- Shutting the cover of a 500 V tap-off box connects it through four copper blades. This part holds them in the cover and keeps fingers off them during the first 25° of opening.
- Datum, cover shut: x from the hinge axis toward the free end, y up from mid-height, z outward from the axis.
- Blades: 2 mm thick, U-shaped, at y −40, −20, 0, 20. Prongs 10 mm wide at x 34 and 63, tips at z −24. The bridge spans z −6 to 4.5 and has two 3 mm holes.
- Fixed shield: the blades enter 3.6 mm slots inside a collar, x 23 to 75.4, y −48.5 to 31.1, rim at z 3.
- Cover: bosses at x 48, y −56 and 38.6, 7.1 mm across at their ends, z −2. Ribs over both prong rows end at z 6.55.
- Load: eight prongs at 12 N, 96 N in or out.
- Room: x up to 79.3, y ±66, z down to −36.
- 20,000 a year, 40 °C ambient.

Four live bridges must stay in line with 3.6 mm slots, so PA6-GF30 V0 is injection moulded straight over the blades.

- **Grip:** each bridge sits in a block 6 mm wide, with 2 mm of plastic on either side. The melt fills the blade's two holes and keys it against the 12 N on each prong.
- **Roof:** 2.5 mm thick, with 2 mm of plastic in front of the copper. It ends 0.05 mm from the cover's ribs, which take the closing push directly over the prongs.
- **Hood:** its walls reach back to z −34, 2 mm short of the limit. At 25° the wall at the free end still just overlaps the collar's rim.
- **Open side:** there is no wall toward the hinge. It would swing into the collar as the cover opens.
- **Fixing:** two cups fit over the cover's bosses with about 0.13 mm of side play at the seat, which locates the blades. Their 3 mm floors carry the opening pull, 96 / 2 = 48 N per screw.

The part in CadQuery (millimetres):

```python
"""Blade carrier. From the brief's datum, X = 168 - x, Y = y and Z = z + 94: X runs toward the hinge."""

from math import radians, tan
import cadquery as cq

SHELL = 2.5
PITCH = 20
POLES = [-40 + PITCH * k for k in range(4)]
SUPPLY_X, LOAD_X = 134, 105
NOSE = (123.7, 144.3, -48.5, 48.5)
BLADE_T, PRONG, BLADE_Z, BLADE_KEY, BEVEL, BEVEL_ANGLE = 2, 10, (70, 88, 98.5), 3, 0.6, 20
CELL_Y = 8.7
LOW, HIGH = NOSE[2], POLES[-1] + CELL_Y + 2.4
SHAFT = (92.6, 145, LOW, HIGH)
HOOD_Z, CARRIER_TOP, CARRIER_SEAT = 60, 100.5, 92
CARRIER_SCREWS = [(120, LOW - 7.5), (120, HIGH + 7.5)]
CLEAR = 4
BOSS = 7.5


def level(x, y, z0, z1):
    return cq.Plane((x, y, z0), (1, 0, 0), (0, 0, z1 - z0))


def pad(x0, x1, y0, y1, z0, z1, draft=0.0, r=0.0):
    """A rectangle at z0, drawn to z1 and narrowing by its draft."""
    plan = cq.Sketch().rect(abs(x1 - x0), abs(y1 - y0))
    if r:
        plan = plan.vertices().fillet(r).reset()
    plane = level((x0 + x1) / 2, (y0 + y1) / 2, z0, z1)
    return cq.Workplane(plane).placeSketch(plan).extrude(abs(z1 - z0), taper=draft)


def peg(x, y, d, z0, z1, draft=0.0):
    """A round boss or hole, d across at z0."""
    return cq.Workplane(level(x, y, z0, z1)).circle(d / 2).extrude(abs(z1 - z0), taper=draft)


def grown(box, by):
    return box[0] - by, box[1] + by, box[2] - by, box[3] + by


BLADE = (LOAD_X - PRONG / 2, SUPPLY_X + PRONG / 2)
BLADE_OUTLINE = [(BLADE[0], BLADE_Z[2]), (BLADE[0], BLADE_Z[0]), (BLADE[0] + PRONG, BLADE_Z[0]), (BLADE[0] + PRONG, BLADE_Z[1]),
                 (BLADE[1] - PRONG, BLADE_Z[1]), (BLADE[1] - PRONG, BLADE_Z[0]), (BLADE[1], BLADE_Z[0]), (BLADE[1], BLADE_Z[2])]
BLADE_KEYS = [(x, BLADE_Z[2] - 5) for x in (LOAD_X, SUPPLY_X)]
BLADES = [cq.Plane((0, y + BLADE_T / 2, 0), (1, 0, 0), (0, -1, 0)).location for y in POLES]
DIE_R = 0.5  # corners of punched outlines


def make_blade():
    """A bridge with two bevelled prongs."""
    tip, run = BLADE_Z[0], BEVEL / tan(radians(BEVEL_ANGLE))
    blade = (
        cq.Workplane("XY")
        .polyline(BLADE_OUTLINE).close()
        .extrude(BLADE_T)
        .edges("|Z").fillet(DIE_R)
    )
    blade = blade.cut(cq.Workplane("XY").pushPoints(BLADE_KEYS).circle(BLADE_KEY / 2).extrude(BLADE_T))
    for face, edge in ((0, BEVEL), (BLADE_T, BLADE_T - BEVEL)):
        blade = blade.cut(
            cq.Workplane("YZ", origin=(BLADE[0], 0, 0))
            .polyline([(tip, face), (tip + run, face), (tip, edge)]).close()
            .extrude(BLADE[1] - BLADE[0])
        )
    return blade


def make_carrier():
    """Moulded over the blades. Its hood overlaps the shield's collar for the first 25 degrees of opening."""
    under, blade = CARRIER_TOP - SHELL, make_blade().val()
    outer, inner = grown(SHAFT, 3.3), grown(SHAFT, 1.2)
    carrier = pad(outer[0], SHAFT[1], *outer[2:], CARRIER_TOP, HOOD_Z, 0.5)
    for x, y in CARRIER_SCREWS:
        carrier = carrier.union(peg(x, y, 12, CARRIER_TOP, CARRIER_SEAT - 3, 1))
    carrier = carrier.cut(pad(inner[0], outer[1], *inner[2:], HOOD_Z, under, 0.5))
    for x, y in CARRIER_SCREWS:
        carrier = carrier.cut(peg(x, y, BOSS + 0.3, CARRIER_TOP, CARRIER_SEAT, 1.5))
        carrier = carrier.cut(peg(x, y, CLEAR, CARRIER_SEAT - 3, CARRIER_SEAT))
    for y in POLES:
        carrier = carrier.union(pad(*grown((*BLADE, y - BLADE_T / 2, y + BLADE_T / 2), 2), under, BLADE_Z[1], 0.6, 1))
    for place in BLADES:
        carrier = carrier.cut(cq.Workplane(obj=blade.moved(place)))
    return carrier


result = make_carrier()
```
